- Small door in a drone's nose. It covers the main power key and a status lamp, and opens by hand.
- Datum: centre of the opening, on the panel's flat outer face.
- Opening: 36 mm wide, 56 high.
- The power key's knob, 12 mm wide and 20 high, stands 7 mm out of the face, 12 mm above the datum.
- Hinge: a 3 mm upright pin, 28.5 mm to the right and 3.5 mm in front of the face. Two lugs on the panel hold it, with 52 mm free between them, centred 12 mm below the datum.
- A magnet, 6 x 3 mm, lies flush in the panel, 12 mm left and 48 mm below the datum.
- It swings at least 120° and must stay shut in flight.
- Rain and spray must run off; the units behind are sealed themselves.
- Make 100 a year.

The knob sets the depth. It stands 7 mm proud, so I make the hatch a tray 12 mm deep. With a 2.2 mm front and 0.3 mm of air behind, 3.1 mm remain over the knob.

It measures 50 x 92 mm. That overlaps the opening by 7 mm at each side, and at the bottom it reaches down over the panel's magnet. A boss there holds a second magnet, let in so that the two meet when the hatch is shut. No latch can break or clog.

Two knuckles stand beside the hatch's right edge, each 0.3 mm from the panel's lug, with 3.3 mm bores for the pin. The pin lies outside the edge, so the hatch swings to about 141° before its hinge side rests on the panel.

Sintered PA12 gives tray, boss and knuckles in one piece without a tool. The front edges are rounded, a shallow line crosses the face, and it is painted white.

The part in FreeCAD (millimetres):

```python
"""Hatch, drawn shut. z points up and the front faces -y; the brief's datum lies at (0, -323, 8). Wide open, the rounded front edge of its hinge side rests on the panel."""

import FreeCAD as App
import Part
from FreeCAD import Vector

PRINT_PLAY = 0.3  # of the pin and the magnet in their sintered bores
NOSE_Y = -323
HATCH_W, HATCH_H, HATCH_Z, HATCH_DEPTH, HATCH_R, HATCH_GAP = 50, 92, -4, 12, 8, 0.3
HINGE_X = 28.5
HINGE_OFF = 3.5
HINGE_PIN = 3
HINGE_L = 62
KNUCKLE_R = 3.2
KNUCKLE_H = 5
CATCH = (-12, -40)  # magnets

HINGE = Vector(HINGE_X, NOSE_Y - HINGE_OFF, HATCH_Z)

back = NOSE_Y - HATCH_GAP
front = back - HATCH_DEPTH
knuckle = HINGE_L / 2 - KNUCKLE_H - HATCH_GAP


def rounded_block(w, h, r, depth):
    """A block with rounded corners, from the back plane towards the front."""
    block = Part.makeBox(w, depth, h, Vector(-w / 2, back - depth, HATCH_Z - h / 2))
    return block.makeFillet(r, [e for e in block.Edges if e.BoundBox.YLength > depth / 2])


hatch = rounded_block(HATCH_W, HATCH_H, HATCH_R, HATCH_DEPTH)
hatch = hatch.makeFillet(2.5, [e for e in hatch.Edges if e.CenterOfMass.y < front + 0.001])
hatch = hatch.cut(rounded_block(HATCH_W - 4, HATCH_H - 4, HATCH_R - 2, HATCH_DEPTH - 2.2))

catch = Vector(CATCH[0], back, CATCH[1])
hatch = hatch.fuse(Part.makeCylinder(5, HATCH_DEPTH - 1.5, catch, Vector(0, -1, 0))).removeSplitter()
hatch = hatch.cut(Part.makeCylinder((6 + PRINT_PLAY) / 2, 2.7, catch, Vector(0, -1, 0)))

for side in (-1, 1):
    low = HINGE + Vector(0, 0, side * (knuckle - KNUCKLE_H / 2) - KNUCKLE_H / 2)
    barrel = Part.makeCylinder(KNUCKLE_R, KNUCKLE_H, low)
    arm = Part.makeBox(5, 2 * KNUCKLE_R - 0.2, KNUCKLE_H, low + Vector(-5, -KNUCKLE_R, 0))
    hatch = hatch.fuse(barrel.fuse(arm)).removeSplitter()
hatch = hatch.cut(Part.makeCylinder((HINGE_PIN + PRINT_PLAY) / 2, HINGE_L, HINGE - Vector(0, 0, HINGE_L / 2)))

hatch = hatch.cut(Part.makeBox(HATCH_W, 1, 0.8, Vector(-HATCH_W / 2, front - 0.5, HATCH_Z - 2 - 0.4)))

result = hatch.removeSplitter()
Part.show(result)
```
